An 8.6 kg battery, 156 mm wide, 230 mm long and 170 mm high, stands on the steel floor plate of a transport robot and must be held down and kept from sliding lengthwise when the robot stops at up to 4 m/s², in 200 robots a year. The floor plate offers M5 threads from above at 22 mm either side of the centre line and 132.5 mm before and behind the battery's middle; the deck's underside is 181 mm above the plate. The battery's sockets, 16 mm wide, stand out of its end faces at 54 and 64 mm from the centre line and must stay free, and foam pads 5 mm thick go between battery and holder.

Holding down and stopping lengthwise sliding can be one job: a strap that runs over the battery from end to end, with a leg close to each end face. I cut it from 1.5 mm DC01, fold it, and zinc plate it.

It is 70 mm wide, so its edges lie 35 mm from the centre line and pass the nearest socket by 11 mm. The legs leave 1 mm at each end. In the hardest stop the battery pushes with 8.6 x 4 = 34 N. Even if one leg took that alone at half height, it would see about 110 MPa.

The top lies 3.5 mm above the battery, which squeezes the 5 mm pads by 30 % and takes up differences in height. The whole strap is 175 mm high and stays 6 mm under the deck. Two arms with 20 mm lips reach over the long sides and steady the top. Each foot has two 6.2 mm holes for the M5 screws.

The part in OpenSCAD (millimetres):

```openscad
// Battery strap.

$fn = 96;

GAP = 1;
BATTERY = [156, 230, 170];
STRAP_W = 70;
STRAP_T = 1.5;
STRAP_FOOT = 24;
FOAM_GAP = 3.5;
SCREW_HOLE = 6.2;  // M5, hole over the threads of a welded part
LIP_H = 20;

STRAP_END = BATTERY[1] / 2 + GAP + STRAP_T;
STRAP_H = BATTERY[2] + FOAM_GAP + STRAP_T;
toe = STRAP_END + STRAP_FOOT;
lip = BATTERY[0] / 2 + GAP + STRAP_T;

eps = 0.1;
margin = 10;  // the profiles run on this far past the ends of the sheet

// Rectangle centred on x, between two heights.
module band(half_width, low, high) {
    translate([-half_width, low]) square([2 * half_width, high - low]);
}

// Rounds the bends of a profile; r is the inside radius of the sheet.
module bends(t, r) {
    offset(r = -r) offset(delta = r)
        offset(r = r + t) offset(delta = -r - t)
            children();
}

// Section of a folded sheet: the metal lies just inside the profile.
module strip(t, r) {
    difference() {
        bends(t, r) children();
        offset(delta = -t) bends(t, r) children();
    }
}

// Section in (y, z): over the battery, with a foot at each end.
module strap_section() {
    intersection() {
        strip(STRAP_T, STRAP_T) {
            union() {
                band(STRAP_END, -2 * margin, STRAP_H);
                band(toe + margin, -2 * margin, STRAP_T);
            }
        }
        band(toe, -margin, STRAP_H + margin);
    }
}

// Section in (x, z): a lip down each side of the battery.
module lip_section() {
    intersection() {
        strip(STRAP_T, STRAP_T)
            band(lip, STRAP_H - LIP_H - 2 * margin, STRAP_H);
        band(lip + margin, STRAP_H - LIP_H, STRAP_H + margin);
    }
}

difference() {
    union() {
        rotate([90, 0, 90])
            linear_extrude(height = STRAP_W, center = true) strap_section();
        rotate([90, 0, 0])
            linear_extrude(height = STRAP_W, center = true) lip_section();
    }
    for (x = [-22, 22], y = [-1, 1] * (toe - 9))
        translate([x, y, -eps])
            cylinder(d = SCREW_HOLE, h = STRAP_T + 2 * eps);
}
```
